- Encloses the motors, belts and wiring on a robot's forearm. Datum: elbow axis x = y = 0, forearm's rim z = 0.
- M4 threads at rim level: (35, ±69.5), (72, 0), (−391, ±60), (−509, 0).
- Inside: motors at x −197, 80 square, up to z = 126; and at x −113, 60 square, up to z = 163.
- Roof support: sheet at z = 161 with M3 threads at (−69, ±30), (37, ±28).
- Through the roof: conduit fitting 56 across on the axis, lamp 26 across at (−51, 0).
- User panel 116 × 90: centre (−282, 0, 129), tilted 13° toward the nose, M3 screws at (±53.5, ±36).
- At x −450 a shaft passes upward; its 42 mm collar comes down to z = 75. A fixed tube, 44 across, ends at z = 59.
- Outside, guide caps 40 across pass at (−347, ±107).
- Live parts inside; it must resist fire. 400 a year.

It is a large shell with bosses, openings and a sloping panel seat. I mould it in PC-ABS V0, which is tough and flame-retardant.

- The wall is 3 mm throughout and the sides lean for the mould. The roof is at z = 174 over the tall motor, then falls at 19° toward the nose.
- At 156 mm wide it clears the guide caps by about 9 mm.
- An open turret, 45 mm inside at its top, surrounds the shaft. The collar sinks into it with 1.5 mm of gap.
- Five screws sit in flutes in the sides and one in a lug at the nose, so a driver reaches them from above.
- Inner bosses rest on the support, so the roof screws don't bend the roof.
- The panel's insert holes lean 13° from the mould's pull. They are cored small and drilled afterwards.
- Inner corners are rounded, since sharp ones would crack.

The part in build123d (millimetres):

```python
"""Cover."""

import functools
import math
from types import SimpleNamespace as Sizes
from build123d import *

def both_sides(*points):
    return [(x, side * y) for x, y in points for side in (1, -1)]


def four(x, y):
    return both_sides((x, y), (-x, y))


def symmetric(*half):
    """The corners (x, y, radius) of an outline, from those of its +y half."""
    return [*half, *((x, -y, r) for x, y, r in reversed(half) if y)]


def box_corners(x0, x1, half_width, radius):
    return symmetric((x1, half_width, radius), (x0, half_width, radius))


def inset(corners, by):
    """An anticlockwise outline with every side moved inward."""
    moved = []
    for before, (x, y, r), after in zip(corners[-1:] + corners, corners, corners[1:] + corners):
        a, b = Vector(before[1] - y, x - before[0]).normalized(), Vector(y - after[1], after[0] - x).normalized()
        step = (a + b) * (by / (1 + a.dot(b)))
        moved.append((x + step.X, y + step.Y, max(r - math.copysign(1, a.cross(b).Z) * by, 1) if r else 0))
    return moved


def rise(run, angle):
    return run * math.tan(math.radians(angle))


OUTER_LINK = 450
CLEAR = {3: 3.4, 4: 4.5, 5: 5.5, 6: 6.6, 8: 9}
INSERT_D = 4
CAST_DRAFT = 1.5
FITTING_D = 56
FRAME_H = 84
FRAME_HALF = 84
SUPPORT_Z = 62
COVER_H, COVER_WALL, COVER_RIDGE, COVER_SLOPE = 174, 3, -130, 19
COVER_BLEND = 2  # in the corners between its walls, which would crack if sharp
HOOD = Sizes(foot=symmetric((77, 78, 62), (-374, 78, 24)), head=symmetric((66, 70, 56), (-366, 70, 24)), head_z=180, edge=12, drop=0)
DOME = Sizes(foot=symmetric((-335, 74, 0), (-503, 45, 50)), head=symmetric((-335, 57.5, 0), (-477, 33, 38)), head_z=112, edge=30, drop=1.5)
TURRET_R, TURRET_H, TURRET_ROOT, TURRET_LEAN, TURRET_BLEND = 25.5, 93, 32, 5, 6
FLUTES, FLUTE_R = both_sides((35, 69.5), (-391, 60)) + [(72, 0)], 5.5  # they widen upward
NOSE_LUG, NOSE_LUG_R = (-509, 0), 5
COVER_SCREWS = [*FLUTES, NOSE_LUG]
PLATFORM_AT, PLATFORM_SLOPE, PLATFORM = (-282, 0, 129), 13, box_corners(-62, 90, 49, 8)
ROOF_SCREWS = both_sides((-69, 30), (37, 28))
LAMP_AT = (-51, 0)
LAMP_D = 26
PANEL_WINDOW = box_corners(-49, 45, 39.5, 9)
PANEL_SCREWS = four(53.5, 36)
PANEL_BOSS_R = 4.5
PANEL_BOSS_H = 7
SUPPORT_H = 183
PLATFORM_FACE = Pos(PLATFORM_AT) * Rot(0, -PLATFORM_SLOPE, 0)
UP, DOWN = (Align.CENTER, Align.CENTER, Align.MIN), (Align.CENTER, Align.CENTER, Align.MAX)


def outline(corners, plane=Plane.XY):
    """A polygon with the radius given at each corner."""
    with BuildSketch(plane) as sketch:
        Polygon(*(corner[:2] for corner in corners), align=None)
        for x, y, *radius in corners:
            if radius and radius[0]:
                fillet(sketch.vertices().sort_by_distance((x, y, 0))[0], radius[0])
    return sketch.sketch


def level(z):
    return Plane.XY.offset(z)


def at(points, z=0, under=False):
    """Places on a face that looks up, or down."""
    return [Location((x, y, z), (180 * under, 0, 0)) for x, y in points]


def bored(d, depth, lead_in=0):
    """A flat-bottomed bore at the current places."""
    Cylinder(d / 2, depth, align=DOWN, mode=Mode.SUBTRACT)
    if lead_in:
        Cone(d / 2 - lead_in, d / 2 + lead_in, 2 * lead_in, align=DOWN, mode=Mode.SUBTRACT)


def tapered(corners, z0, z1, draft=CAST_DRAFT, mode=Mode.ADD):
    """A prism whose outline is given at z1 and grows toward z0."""
    loft([outline(inset(corners, -rise(abs(z1 - z0), draft)), level(z0)), outline(corners, level(z1))], ruled=True, mode=mode)


def roofed(form, wall):
    """A drafted body under the cover's sloping roof, with round shoulders."""
    top, front = COVER_H - wall - form.drop, DOME.foot[1][0] - 10
    ridge = COVER_RIDGE + rise(wall, COVER_SLOPE / 2)
    roof = [(100, -1), (100, top), (ridge, top, 70 - wall), (front, top - rise(ridge - front, COVER_SLOPE)), (front, -1)]
    with BuildPart() as body:
        loft([outline(inset(form.foot, wall)), outline(inset(form.head, wall), level(form.head_z))], ruled=True)
        extrude(outline(roof, Plane.XZ), FRAME_HALF, both=True, mode=Mode.INTERSECT)
        tops = body.faces().filter_by(lambda face: face.normal_at().Z > 0.9)
        rim = tops.edges().filter_by(lambda edge: sum(edge in face.edges() for face in tops) == 1)
        fillet(rim if form is HOOD else rim.sort_by(Axis.X)[:-1], form.edge - wall)
    return body.part


def cover_hull(wall):
    """The cover's skin, or with a wall the room under it."""
    deck = Plane(PLATFORM_FACE * Pos(0, 0, -wall))
    with BuildPart() as flute:
        for z, draft in ((0, 0), (COVER_H / 2, 1.1), (COVER_H, 1.15)):
            with BuildSketch(level(z)):
                Circle(FLUTE_R + wall + rise(z, draft))
        loft()
    with BuildPart() as platform:
        loft([outline(inset(PLATFORM, wall - 8), Plane(Pos(0, 0, -26) * deck.location)), outline(inset(PLATFORM, wall), deck)], ruled=True)
        fillet(platform.faces().sort_by(Axis.Z)[-1].edges(), COVER_BLEND + COVER_WALL - wall)
    with BuildPart() as hull:
        add(roofed(HOOD, wall))
        add(roofed(DOME, wall))
        fillet(hull.edges(Select.NEW).filter_by(lambda edge: edge.center().Z > 1), COVER_BLEND + wall)
        with Locations((-OUTER_LINK, 0, TURRET_ROOT)):
            Cone(TURRET_R + rise(TURRET_H - TURRET_ROOT, TURRET_LEAN) - wall, TURRET_R - wall, TURRET_H - TURRET_ROOT, align=UP)
        root = hull.edges(Select.NEW).filter_by(lambda edge: TURRET_ROOT < edge.center().Z < TURRET_H - 1)
        fillet(root, TURRET_BLEND + wall)
        add(platform.part)
        fillet(hull.edges(Select.NEW), max(COVER_BLEND, wall))
        with Locations(at(FLUTES, COVER_WALL - wall)):
            add(flute.part, mode=Mode.SUBTRACT)
        if wall:
            fillet(hull.edges(Select.NEW).filter_by(lambda edge: edge.center().Z > 1), COVER_BLEND)
        else:
            with BuildSketch():
                SlotCenterPoint((NOSE_LUG[0] + NOSE_LUG_R, 0), NOSE_LUG, 2 * NOSE_LUG_R)
            extrude(amount=COVER_WALL, taper=2)
    return hull.part


@functools.cache
def cover_skin():
    return cover_hull(0)


def platform_point(x, y):
    return (PLATFORM_FACE * Pos(x, y)).position


def cover_moulding():
    boss_h = FRAME_H + COVER_H - SUPPORT_Z - SUPPORT_H
    window = [(platform_point(x, y).X + 0.3, y, r) for x, y, r in PANEL_WINDOW]
    with BuildPart() as cover:
        add(cover_skin())
        add(cover_hull(COVER_WALL), mode=Mode.SUBTRACT)
        with Locations(at(ROOF_SCREWS, COVER_H - boss_h)):
            Cone(4.1, 4.4, boss_h - 1, align=UP)
            Cone(CLEAR[3] / 2 + 0.45, CLEAR[3] / 2 + 0.2, boss_h, align=UP, mode=Mode.SUBTRACT)
        with Locations([platform_point(*screw) + (rise(PANEL_BOSS_H / 2, PLATFORM_SLOPE), 0, -COVER_WALL / 2) for screw in PANEL_SCREWS]):
            Cone(PANEL_BOSS_R - 0.2, PANEL_BOSS_R, PANEL_BOSS_H - COVER_WALL / 2, align=DOWN)
            Cone(1.15, 0.95, 2 * PANEL_BOSS_H - COVER_WALL, mode=Mode.SUBTRACT)
        with Locations(at(COVER_SCREWS, COVER_WALL)):
            bored(CLEAR[4], COVER_WALL)
        for place, d in (((0, 0), FITTING_D + 2), (LAMP_AT, LAMP_D + 1)):
            with Locations(at([place], COVER_H)):
                bored(d, COVER_WALL)
        tapered(window, 100, 150, 1, Mode.SUBTRACT)
    return cover.part


with BuildPart() as cover:
    add(cover_moulding())
    with Locations([PLATFORM_FACE * place for place in at(PANEL_SCREWS)]):
        bored(INSERT_D, PANEL_BOSS_H + 2)

result = cover.part
```
